A slide stainer draws each reagent out of a carton through a rigid dip tube, which staff push into the carton's opening by hand.

- The carton is 93 mm high and stands on a flat tray. Reach to within 3 mm of the tray, and keep drawing if the end touches the bottle's floor.
- A disc 1.5 mm thick, bored 2.6 mm, is soft soldered to the tube and rests on the carton's top.
- Above the disc, a silicone hose of 2 mm bore and 4 mm outside is stretched on by at least 7 mm. It is changed without tools.
- Flow: 1.5 mL a minute, drawn by a roller pump.
- Push along the tube: 50 N at most.
- Wetted by stain, buffer, water and methanol.
- Three per machine, 1200 a year.

Hard-drawn 316 tube, 2.5 mm outside and 1.5 mm bore, needs only sawing to length and dressing at its ends, and it stands the reagents and methanol.

The outside is 1.25 times the hose's bore, so the hose grips by its own stretch and still pulls off by hand. The tube stands 9.5 mm above the carton: 1.5 mm for the disc, 7.5 mm for the hose and 0.5 mm between them. Below, it reaches to 2.8 mm above the tray.

The top end has a 0.3 mm chamfer. A square, sharp end is 0.5 mm wider than the hose's bore, so the hose is hard to start and can be nicked. With the chamfer the tip is 1.9 mm wide and enters the hose, and 7.2 mm of full grip is left.

The lower end is cut at 60° to the axis. Only its point can touch the bottle's floor, so the bore stays open where a square end could seal itself.

A steeper cut, at 30° to the axis, would make that point a sharp wedge, which can stab a hand that slips as it pushes the tube in. So the cut is blunter, its outer edge is rounded to 0.2 mm, point and all, and the bore's edges are deburred. The rounded point lies 0.6 mm below the middle of the cut, so CANNULA_L is 99.1 mm, to keep the end 2.8 mm above the tray.

Stiffness matters more than flow. With 90 mm free below the disc, and held only there, the tube buckles at 9.87 x 193,000 x 1.67 / (4 x 90²) = 98 N, about twice the push. At 1.5 mL a minute the bore costs about 20 Pa, or 2 mm of water.

CAD program (build123d, mm):

```python
"""Cannula, the dip tube, with its point down. z = 0 is its top end, 9.5 mm above the carton's top.

NIPPLE_D is its outside diameter; CANNULA_L runs from the top end to the middle of the slanting cut.
"""

from build123d import *

Z = Vector(0, 0, 1)
UP = (Align.CENTER, Align.CENTER, Align.MIN)
CUT = Mode.SUBTRACT
NIPPLE_D = 2.5
CANNULA_L = 99.1
CANNULA_BORE = 1.5
HOSE_LEAD_IN = 0.3  # the top end's chamfer, on which the hose starts
POINT_R = 0.2  # rounds the outer edge of the cut, which a hand may meet


def make_sleeve(d, bore, length):
    with BuildPart() as sleeve:
        Cylinder(d / 2, length, align=UP)
        if bore:
            Cylinder(bore / 2, length, align=UP, mode=CUT)
    return sleeve.part


with BuildPart() as cannula:
    add(make_sleeve(NIPPLE_D, CANNULA_BORE, CANNULA_L + NIPPLE_D).moved(Pos(0, 0, -CANNULA_L - NIPPLE_D)))
    split(bisect_by=Plane((0, 0, -CANNULA_L), z_dir=Z.rotate(Axis.Y, -30)))
    chamfer(cannula.faces().sort_by(Axis.Z)[-1].outer_wire().edges(), HOSE_LEAD_IN)
    fillet(cannula.faces().sort_by(Axis.Z)[0].outer_wire().edges(), POINT_R)

result = cannula.part
```
